A line reactor of at most 56 kg is lifted by two of these, at opposite corners of its top yoke. Sizes are from the axis of the one M8 bolt that is available at each place.

- The bolt is tightened to 20 N m. The part lies on a flat upright steel strap, which ends 24.5 mm above the axis and has an upright slot for the bolt, 13 mm wide.
- The yoke's top is 30.5 mm above the axis and its end 30.5 mm outboard.
- The yoke's front face is 1.5 mm behind the strap's face, with a sharp upper edge.
- A hook, or the bow of a shackle in 12.7 mm bar, must pass through beyond the yoke's end.
- Load: 550 N straight up, without yielding.
- It must not swing round on its bolt.
- 2,400 a year. One part should serve both corners.

The eye has to sit outboard of the yoke, so the load tries to turn the bracket: 550 N × 45.5 mm = 25 N m. Friction under one M8 bolt, about 0.15 × 12.5 kN × 8 mm = 15 N m, does not hold that. A 15 mm flange therefore reaches over the yoke and lands on it if the bracket turns.

It is 3 mm S235, laser-cut and bent once on a 3 mm radius, which needs no tool of its own at 2,400 a year. The flange stands 0.5 mm above the yoke; with no gap the inside of the bend would foul the yoke's edge.

The eye is 19 x 32 mm and starts 5.5 mm past the yoke's end. Above it 9.5 mm of plate remains. Taken alone as a cantilever 9.5 mm long, that strip sees 116 MPa, half of yield. The bolt hole is 9 mm.

The part in CadQuery (millimetres):

```python
"""Lifting bracket. Drawn upside down. Its flange reaches over the yoke, and stops it if it turns on its bolt."""

import cadquery as cq

STRIP = 61
CORE_TOP = 280
HIGH_BOLT = CORE_TOP - STRIP / 2
PLATE = 3  # thickness and inside bend radius
BRACKET_LENGTH = 82
BRACKET_HEIGHT = 50
BRACKET_FLANGE = 15
BRACKET_PLAY = 0.5  # lets the bend clear the yoke's edge
BRACKET_TOP = CORE_TOP + BRACKET_PLAY + PLATE
BRACKET_BOLT_X = 21  # from the inner end
BRACKET_BOLT_Z = BRACKET_TOP - HIGH_BOLT
EYE = (32, 19)
EYE_X = 66.5  # a 1/2 inch shackle clears the end of the yoke
EYE_Z = 25.5
BOLT_HOLE = 9


def angle(width, height, t):
    """Section of a plate that is bent square on a radius of its thickness, the heel at the origin."""
    return (
        cq.Workplane("YZ")
        .moveTo(width, 0)
        .lineTo(width, t)
        .lineTo(2 * t, t)
        .tangentArcPoint((t, 2 * t), relative=False)
        .lineTo(t, height)
        .lineTo(0, height)
        .lineTo(0, 2 * t)
        .tangentArcPoint((2 * t, 0), relative=False)
        .close()
    )


bracket = angle(BRACKET_FLANGE, BRACKET_HEIGHT, PLATE).extrude(-BRACKET_LENGTH)

holes = (
    cq.Workplane("XZ")
    .moveTo(-BRACKET_BOLT_X, BRACKET_BOLT_Z)
    .circle(BOLT_HOLE / 2)
    .moveTo(-EYE_X, EYE_Z)
    .slot2D(*EYE, angle=90)
    .extrude(-PLATE)
)

result = bracket.cut(holes)
```
